Forty times a year we need the sealed body, IP65, that houses a wall crawler's electronics. Origin: middle of its underside, x across, y to the rear. Two ties carry it by M4 screws at x ±150 and ±176, y ±36. Four servo drives, 78 x 50 mm, stand at (±173, ±43), long side along y, each on two M3 screws 70 apart along its middle line, and must lose their heat through the body; a tray screws down with M3 at (±138, ±70). Plugs need threaded openings, all of 1.5 pitch, 35 up: in front M25 at x ±196, M12 at -126, M20 at 126; on both sides M16 at y ±30, M12 at ±62. Below, the cables' sockets and glands need M16 x 1.5 threads at (±105, ±14) and M25 x 1.5 at (±105, ±47) and (0, 60). Warm air may raise 0.1 bar inside. Room is 530 x 256, and 110 high with the lid.

I mill the box from solid 6061-T6: no seams to leak, and a straight path for heat. It is 472 x 254 x 75 mm over its rim and 452 x 234 below it, with 5 mm walls that give the port threads their length and a 4 mm floor.

Two pads rise to 11 mm inside. The drives sit on them and pass heat to the ties below. The same pads hold the mounting threads, which end 2.7 mm short of the inside and so can't leak.

A rim 10 mm wide and 6 thick runs round the top. Sixteen M4 lid screws stand in it, outside the gasket's groove. At 0.1 bar the lid lifts with about 1 kN, some 60 N per screw. The groove is 1.6 deep for a 2 mm gasket, a squeeze of 20 %. Inside corners have a 9 mm radius for a stiff cutter. The rear wall has a bay 120 wide and 30 deep.

The model, in CadQuery:

```python
"""Box."""

import cadquery as cq

TIE_X = (163, 300)
TIE_MOUNT = (13, 36)
BOX_L, BOX_W, BOX_H, WALL, FLOOR, LIP, LIP_T = 452, 234, 75, 5, 4, 10, 6
BAY_HALF, BAY_DEEP, LID_PITCH, LID_EDGE = 50, 30, 80, 5
RIB_X, BOX_RIB, PORT_Z = 160, 8, 35
TETHER_Y = 60
FRONT_PORTS = ((-196, 25), (-126, 12), (126, 20), (196, 25))  # x, thread
SIDE_PORTS = ((-62, 12), (-30, 16), (30, 16), (62, 12))  # y, thread
PORT_SINK = 0.4  # breaks the mouth of each thread
GROOVE_IN = 11.5
GROOVE_W = 4.5
GROOVE_H = 1.6
PAD_X, PAD_Y, PAD_H, GLAND_X, GLAND_Y = (132, 200), 88, 11, 105, (14, 47)
TRAY_SCREW = (138, 70)
DRIVE_AT, DRIVE_SIZE = (173, 43), (78, 50, 22)
PITCH = {2: 0.4, 2.5: 0.45, 3: 0.5, 4: 0.7, 5: 0.8, 6: 1, 8: 1.25, 12: 1.75}
BOTH = (-1, 1)


def four(x, y):
    return [(i * x, j * y) for i in BOTH for j in BOTH]


def drill(body, z, points, d, depth):
    """Holes from height z, upwards if depth is positive."""
    return body.cut(cq.Workplane("XY", origin=(0, 0, z)).pushPoints(points).circle(d / 2).extrude(depth))


def tap(body, z, points, m, depth, way=-1):
    """A blind thread, with the core hole that the tap needs under it."""
    body = drill(body, z, points, m, way * depth)
    return drill(body, z, points, m - PITCH[m], way * (depth + 1.6 * PITCH[m]))


LID_X, LID_Y = BOX_L / 2 + LIP - LID_EDGE, BOX_W / 2 + LIP - LID_EDGE
LID_SCREWS = ([(k * LID_PITCH, s * LID_Y - BAY_DEEP * (s > 0 and k == 0)) for s in BOTH for k in range(-2, 3)]
              + [(s * LID_X, k * LID_PITCH) for s in BOTH for k in range(-1, 2)])
MOUNT_SCREWS = [(s * TIE_X[0] + x, y) for s in BOTH for x, y in four(*TIE_MOUNT)]
# the two screws in the foot of each drive
DRIVE_SCREWS = [(x, y + s * (DRIVE_SIZE[0] / 2 - 4)) for x, y in four(*DRIVE_AT) for s in BOTH]


def box_outline(z, inset, height):
    """The lid's outline at height z, drawn in by inset and extruded by height."""
    x, y, bay, r = BOX_L / 2 + LIP - inset, BOX_W / 2 + LIP - inset, BAY_HALF + inset, 2 * LIP - inset
    if inset > LIP + 4:  # inside, the corners are as large as the cutter
        r = 9
    return (
        cq.Workplane("XY", origin=(0, 0, z))
        .polyline([(-x, -y), (x, -y), (x, y), (bay, y), (bay, y - BAY_DEEP),
                   (-bay, y - BAY_DEEP), (-bay, y), (-x, y)])
        .close()
        .extrude(height)
        .edges("|Z")
        .filter(lambda e: abs(e.Center().y - (y - BAY_DEEP)) < 0.1)
        .fillet(4 + inset)
        .edges("|Z and (>Y or <Y)")
        .fillet(r)
    )


track = box_outline(BOX_H, GROOVE_IN - GROOVE_W / 2, -GROOVE_H).cut(
    box_outline(BOX_H, GROOVE_IN + GROOVE_W / 2, -GROOVE_H)
)

ribs = cq.Workplane("XY").pushPoints(four(RIB_X, BOX_W / 2)).rect(BOX_RIB, 2 * LIP).extrude(BOX_H)
box = box_outline(0, LIP, BOX_H).union(ribs)
box = (
    box.edges("|Z")
    .filter(lambda e: abs(abs(e.Center().y) - BOX_W / 2) < 0.1 and abs(abs(e.Center().x) - RIB_X) < BOX_RIB)
    .fillet(8.5)
)
box = box.edges("|Z and (>Y or <Y)").fillet(0.5)
box = box.union(box_outline(BOX_H, 0, -LIP_T))
box = box.cut(box_outline(FLOOR, LIP + WALL, BOX_H))

# the servo drives shed their heat into these pads
pads = (
    cq.Workplane("XY")
    .pushPoints([(s * sum(PAD_X) / 2, 0) for s in BOTH])
    .rect(PAD_X[1] - PAD_X[0], 2 * PAD_Y)
    .extrude(PAD_H)
    .edges("|Z")
    .fillet(4)
)
box = box.union(pads).cut(track)
box = tap(box, BOX_H, LID_SCREWS, 4, 7.2)

front = cq.Workplane("XZ", origin=(0, -BOX_W / 2, PORT_Z))
for x, m in FRONT_PORTS:
    box = box.copyWorkplane(front).pushPoints([(x, 0)]).cskHole(m, m + 2 * PORT_SINK, 90, depth=WALL)
for s in BOTH:
    side = cq.Workplane(cq.Plane(origin=(s * BOX_L / 2, 0, PORT_Z), xDir=(0, 1, 0), normal=(s, 0, 0)))
    for y, m in SIDE_PORTS:
        box = box.copyWorkplane(side).pushPoints([(y, 0)]).cskHole(m, m + 2 * PORT_SINK, 90, depth=WALL)

box = drill(box, 0, four(GLAND_X, GLAND_Y[0]), 16, FLOOR)
box = drill(box, 0, four(GLAND_X, GLAND_Y[1]) + [(0, TETHER_Y)], 25, FLOOR)
box = tap(box, 0, MOUNT_SCREWS, 4, 7.2, way=1)
box = tap(box, PAD_H, four(*TRAY_SCREW) + DRIVE_SCREWS, 3, 6)

result = box
```
